- Job: hold one rope sheave, either fixed under a ceiling bracket or travelling with a load below it.
- Sheave: 39 mm diameter, 14 mm over the rims, 15 mm over the hub. The 4 mm rope must not get beside it.
- Axle: a rivet with a 6 mm shank that steps to a 5 mm tail 18 mm from its head. It grips 20 mm in all.
- Mounting, with the screw's axis as datum: one M5 screw from inside, head 11 x 3 mm, shoulder 7 mm across and 2.4 mm long. On a bracket, a peg 4 mm across and 1 mm high stands 18 mm from the axis. On a travelling block the housing turns on the shoulder with 0.4 mm of end play.
- Load: two falls of 49 N, so 98 N; up to about 570 N in a snatch.
- Damp garage; 240,000 a year.

A U bent from 2 mm DC01 does the whole job without a weld. The sheet's thickness follows from the screw: a 2.4 mm shoulder less 0.4 mm of play. The U is 20 mm wide outside to suit the rivet. That leaves 16 mm inside: 0.5 mm beside the hub and 1 mm beside the rims, too little for a 4 mm rope.

The cheeks are 46 mm wide with rounded ends, and reach at least 1.5 mm past the rims all round. The axle lies 47 mm from the mounting face.

One cheek has a 6.3 mm hole for the shank and the other a 5.3 mm hole for the tail. The 0.3 mm of play takes up bend scatter and powder coat. The base has a 7.3 mm hole for the shoulder and a 4.4 mm hole for the peg, so the same piece fits bracket and block.

At this volume it runs in a progressive die and is then powder coated.

The model, in OpenSCAD:

```openscad
// Pulley housing.

$fn = 96;

PEG_AT = 18;
PEG_HOLE = 4.4;
HOUSING_W = 46;
HOUSING_H = 68;
HOUSING_OUT = 20;
AXLE_DROP = 47;
HOUSING_T = 2;
HOUSING_R = 1.6;
CHEEK_R = 22;
AXLE_D = 6;
AXLE_TAIL = 5;
PLAY = 0.3;  // of a rivet in its hole
JOURNAL_D = 7;

BASE_HOLES = [[0, JOURNAL_D + PLAY], [PEG_AT, PEG_HOLE]];

eps = 0.01;

// Front view, top edge on the x axis
module cheek() {
    hull() {
        translate([-HOUSING_W / 2, CHEEK_R - HOUSING_H])
            square([HOUSING_W, HOUSING_H - CHEEK_R]);
        for (side = [-1, 1])
            translate([side * (HOUSING_W / 2 - CHEEK_R), CHEEK_R - HOUSING_H])
                circle(r = CHEEK_R, $fn = 192);
    }
}

// Rectangle below the x axis with its top corners rounded
module round_top(w, h, r) {
    hull() {
        translate([-w / 2, -h])
            square([w, h - r]);
        for (side = [-1, 1])
            translate([side * (w / 2 - r), -r])
                circle(r = r);
    }
}

// Side view: base and two cheeks
module channel() {
    difference() {
        round_top(HOUSING_OUT, HOUSING_H, HOUSING_R + HOUSING_T);
        translate([0, -HOUSING_T])
            round_top(HOUSING_OUT - 2 * HOUSING_T, HOUSING_H, HOUSING_R);
    }
}

module housing() {
    difference() {
        intersection() {
            rotate([90, 0, 0])
                linear_extrude(height = 2 * HOUSING_OUT, center = true)
                    cheek();
            rotate([90, 0, 90])
                linear_extrude(height = 2 * HOUSING_W, center = true)
                    channel();
        }

        // shank in the near cheek, tail in the far one
        for (axle = [[AXLE_D, 1], [AXLE_TAIL, -1]])
            translate([0, 0, -AXLE_DROP])
                rotate([axle[1] * 90, 0, 0])
                    cylinder(d = axle[0] + PLAY, h = HOUSING_OUT);

        for (hole = BASE_HOLES)
            translate([hole[0], 0, -HOUSING_T - eps])
                cylinder(d = hole[1], h = HOUSING_T + 2 * eps);
    }
}

housing();
```
